Design the rear wall of an audio rack unit, 3,000 a year. Seen from the front, with x from the centre and v from mid-height in mm, it carries eight jacks with 11.1 noses at v 4.9 (x -1, -19, -37, -120, -138, -156, -174, -192), three DIN plugs needing 16 at v 3 (x 19, 53, 77), a 6 toggle at (36, 3), a socket body 42 x 14 at (-78.5, 0) with M3 screws 54 apart into threads behind the wall, a mains inlet body 27 x 19.5 at (152, -2) with M3 screws 40 apart, and an M4 earth stud at (190, -3). Three frame rails meet it with M3 threads at x -205.7, 108 and 205.7, v 3 and -8; the floor (v -18) screws up into it at x ±60 and ±180, 7 ahead of its outer face, and the lid rests on it at v 21. The walls are at x ±213, 12 mm of depth is free along floor and lid, and plugs push with 50 N.

Between the rails at x -205.7 and 108 the wall spans 314 mm, and most plugs push there. A flat 1 mm strip would bow, so top and bottom are folded forward 11 mm into a channel. That makes it about 175 times stiffer: 50 N at mid-span gives 50 x 314³ / (48 x 210,000 x 570) = 0.3 mm, cutouts ignored.

The flanges also do the other two jobs. The lid rests on the upper one, and the lower one takes the floor's four screws. They run the full 424 mm width, which closes the corners and leaves 1 mm at each wall.

It is DC01, punched and folded, because a dedicated die for this many holes isn't worth it at 3,000 a year. Threads for floor and inlet are collars drawn from the sheet and tapped M3, which gives 2.1 mm of thread in 1 mm steel. Jack, toggle, socket and inlet openings have 0.5 mm of play in all. Powder coat covers it, with threads and earth points left bare.

The model, in CadQuery:

```python
"""Rear panel."""

import cadquery as cq

HEIGHT = 44
BODY_W = 428
SHEET = 1
CHASSIS_V = 18  # the floor lies so high that its screws' heads stay within the rack unit
FLOOR_V = -CHASSIS_V
WALL, LID = BODY_W / 2 - SHEET, HEIGHT / 2 - SHEET  # inside faces of the top cover
SIDE = WALL - 0.3  # the frame's outside leaves room for the cover's coat and bends
M3 = 3
CLEAR_M3 = 3.4
COLLAR_H = 1.1
STUD_D = 4
REAR_Y, REAR_LEG = 272, 11
DECK_V = 13
RAIL_HOLE = 7
RAIL_X = SIDE - RAIL_HOLE
SINK_X = 118
SINK_HOLE = 10
RAILS_X, END_V = (-RAIL_X, SINK_X - SINK_HOLE, RAIL_X), (3, -8)
END_SCREWS = [(x, v) for x in RAILS_X for v in END_V]
REAR_FLOOR_X, REAR_FLOOR_Y = (-180, -60, 60, 180), REAR_Y - 6
JACK_X, PEDAL_X, JACK_V, JACK_D = (-1, -19, -120, -138, -156, -174, -192), -37, DECK_V - 8.1, 11.1  # for 6.35 plugs, IEC 60603-11
MIDI_X, CONTROLLER_X, DIN_V, DIN_HOLE = (77, 53), 19, DECK_V - 10, 16  # for DIN plugs, IEC 60130-9
TOGGLE_X = 36
TOGGLE_D = 6
GUITAR_X = -78.5
GUITAR_BODY = (42, 14)
GUITAR_SCREWS = 54
INLET_AT = (152, -2)
INLET_BODY = (27, 19.5)
INLET_SCREWS = 40
EARTH_AT = (190, -3)
SOCKET_PLAY = 0.5
pair = lambda middle, apart: (middle - apart / 2, middle + apart / 2)
REAR_BRACKET_X = pair(GUITAR_X, GUITAR_SCREWS)


def channel(low, high, leg, length, t=SHEET):
    """A web from low to high, with a leg standing at each edge."""
    outside = (
        cq.Workplane("XY")
        .box(length, leg, high - low, centered=(True, False, False))
        .translate((0, -leg, low))
        .edges("|X and >Y")
        .fillet(2 * t)
    )
    inside = (
        cq.Workplane("XY")
        .box(length, leg - t, high - low - 2 * t, centered=(True, False, False))
        .translate((0, -leg, low + t))
        .edges("|X and >Y")
        .fillet(t)
    )
    return outside.cut(inside)


def collars(body, face, places, t=SHEET):
    """Collars tapped M3, pushed through from the outside of a sheet."""
    rims = face.workplane(offset=t).pushPoints(places).circle((M3 + t) / 2).extrude(COLLAR_H)
    bores = face.pushPoints(places).circle(M3 / 2).extrude(t + COLLAR_H)
    return body.union(rims).cut(bores)


panel = channel(FLOOR_V, LID, REAR_LEG, 2 * (WALL - SHEET))
panel = collars(panel, cq.Workplane("XY", origin=(0, 0, FLOOR_V)), [(x, REAR_FLOOR_Y - REAR_Y - SHEET) for x in REAR_FLOOR_X])
panel = collars(panel, cq.Workplane("XZ"), [(x, INLET_AT[1]) for x in pair(INLET_AT[0], INLET_SCREWS)])

for places, d in (
    (END_SCREWS + [(x, 0) for x in REAR_BRACKET_X], CLEAR_M3),
    ([(x, DIN_V) for x in (*MIDI_X, CONTROLLER_X)], DIN_HOLE),
    ([(x, JACK_V) for x in (*JACK_X, PEDAL_X)], JACK_D + SOCKET_PLAY),
    ([(TOGGLE_X, DIN_V)], TOGGLE_D + SOCKET_PLAY),
    ([EARTH_AT], STUD_D),
):
    panel = panel.cut(cq.Workplane("XZ").pushPoints(places).circle(d / 2).extrude(SHEET))

for place, (w, h) in (((GUITAR_X, 0), GUITAR_BODY), (INLET_AT, INLET_BODY)):
    panel = panel.cut(cq.Workplane("XZ").center(*place).rect(w + SOCKET_PLAY, h + SOCKET_PLAY).extrude(SHEET))

result = panel
```
